- Covers the hub of a pool cleaner's wheel, and keeps hair and fingers away from the clip on its axle.
- Datum: floor of the wheel's round recess, on the axis; heights outward (mm).
- Recess: 116.4 across at the floor, 8.5 deep.
- Floor: 2.5 thick, with three openings 120° apart, each 13.4 wide and reaching from radius 51.8 to 55.4. Free room of at least 6 behind them.
- The axle's end stands 7 high in the middle.
- Rubber lugs on the tyre stand 15 high and should meet a wall first.
- A dealer takes it off with a screwdriver and puts it back by hand, several times in its life.
- Sun, sand and chlorinated water.
- 48,000 a year.

Loose screws would get lost at the poolside, so the cap snaps on. Three legs, 12 mm wide and 1.5 mm thick, pass through the openings, and their barbs catch about 0.7 mm behind the floor. Over a free length of some 9 mm that strains the root by 1.5 × 1.5 × 0.7 / 9.3² ≈ 1.8 per cent, which ASA bears for a few removals. Notches in the cap's edge let a screwdriver reach each leg.

The cap is 116 mm across and slightly domed. Its crown stands 12.5 mm high, so it clears the axle's end and stays 2.5 mm behind the tyre's lugs.

The notches also let the mould form the barbs without slides: steel reaches down through them. The legs widen toward their roots by 3.5° a side, so that this steel shuts cleanly. The gate's scar lies on a flat of the skirt, 0.4 mm deep, clear of the recess wall.

The part in CadQuery (millimetres):

```python
"""Hub cap, about z, which runs outward; the floor of the wheel's recess lies at z = 23."""

from math import cos, radians, sin, tan
import cadquery as cq

WALL = 2.5
THIN = 2
DRAFT = 0.6
SHUT_OFF = 3.5  # draft of the windows through which one half of a mould shuts on the other
ROOT_R = 0.6
GATE_FLAT = 0.4  # depth of the flat on the skirt in which the scar of the gate lies
UP = (0, 0, 1)
DOWN = (0, 0, -1)
TYRE_W = 32
HUB_CAP_R = 58
HUB_CAP_BOSS_R = 44
HUB_TO = 23
CAP_SNAPS = 3
SNAP_AT = 45
SNAP_R, SNAP_W, SNAP_Z = 54.8, 12, HUB_TO - WALL - 0.2  # the hub cap's legs


def slope(angle):
    return tan(radians(angle))


def polar(r, angle):
    return r * cos(radians(angle)), r * sin(radians(angle))


def pad(plane, w, h, length, draft=DRAFT):
    """A rib or pocket, w by h on its plane, that narrows along the plane's normal."""
    less = length * slope(draft)
    return (
        cq.Workplane(plane)
        .rect(w, h)
        .workplane(offset=length)
        .rect(w - 2 * less, h - 2 * less)
        .loft(ruled=True)
    )


def snap_places():
    return [SNAP_AT + 360 * k / CAP_SNAPS for k in range(CAP_SNAPS)]


def on_radius(r, angle, z, way=UP):
    return cq.Plane(origin=(*polar(r, angle), z), xDir=(*polar(1, angle), 0), normal=way)


def leg_width(angle):
    """A leg widens toward its root, and its notch with it."""
    return pad(on_radius(SNAP_R, angle, SNAP_Z), 14, SNAP_W, TYRE_W + 1 - SNAP_Z, -SHUT_OFF)


def cap_notches():
    """A screwdriver reaches the legs through them."""
    return [
        leg_width(angle).intersect(
            pad(on_radius(SNAP_R + 6, angle, SNAP_Z), 12, 2 * SNAP_W, TYRE_W + 1 - SNAP_Z, -DRAFT)
        )
        for angle in snap_places()
    ]


face = TYRE_W - 0.5
cap = (
    cq.Workplane("XZ")
    .moveTo(0, face + 4)
    .radiusArc((HUB_CAP_BOSS_R - 3, face + 3), 840)  # crown
    .lineTo(HUB_CAP_BOSS_R, face + 0.8)
    .lineTo(HUB_CAP_R - 1, face)
    .lineTo(HUB_CAP_R - 0.15, face - 0.8)
    .lineTo(HUB_CAP_R, HUB_TO)
    .lineTo(HUB_CAP_R - 1.8, HUB_TO)
    .lineTo(HUB_CAP_R - 2, face - 2)
    .lineTo(HUB_CAP_BOSS_R - 0.8, face - 1.2)
    .lineTo(HUB_CAP_BOSS_R - 3.8, face + 1)
    .radiusArc((0, face + 2), -840)  # lining
    .close()
    .revolve(360, (0, 0, 0), (0, 1, 0))
)
# the inside corner between skirt and face
cap = cap.edges(cq.selectors.NearestToPointSelector((0, 0, face - 2))).fillet(THIN / 2)

gate_flat = (
    cq.Workplane(cq.Plane(origin=(HUB_CAP_R - GATE_FLAT, 0, HUB_TO), xDir=(0, 1, 0), normal=(1, 0, slope(1))))
    .rect(40, 40)
    .extrude(5)
)
cap = cap.cut(gate_flat)

for angle in snap_places():  # legs and barbs
    leg = leg_width(angle).intersect(
        pad(on_radius(SNAP_R - 0.7, angle, face - 1, DOWN), 1.8, 2 * SNAP_W, face - 1 - SNAP_Z)
    )
    barb = pad(on_radius(SNAP_R - 0.05, angle, SNAP_Z, DOWN), 2.7, SNAP_W - 0.4, 3, 20)
    cap = cap.union(leg.union(barb))

for notch in cap_notches():
    cap = cap.cut(notch)

# the inner edges of the legs' roots
roots = [
    cap.edges(cq.selectors.NearestToPointSelector((*polar(SNAP_R - 1.6, angle), face - 1.8))).val()
    for angle in snap_places()
]
cap = cap.newObject(roots).fillet(ROOT_R)

result = cap
```
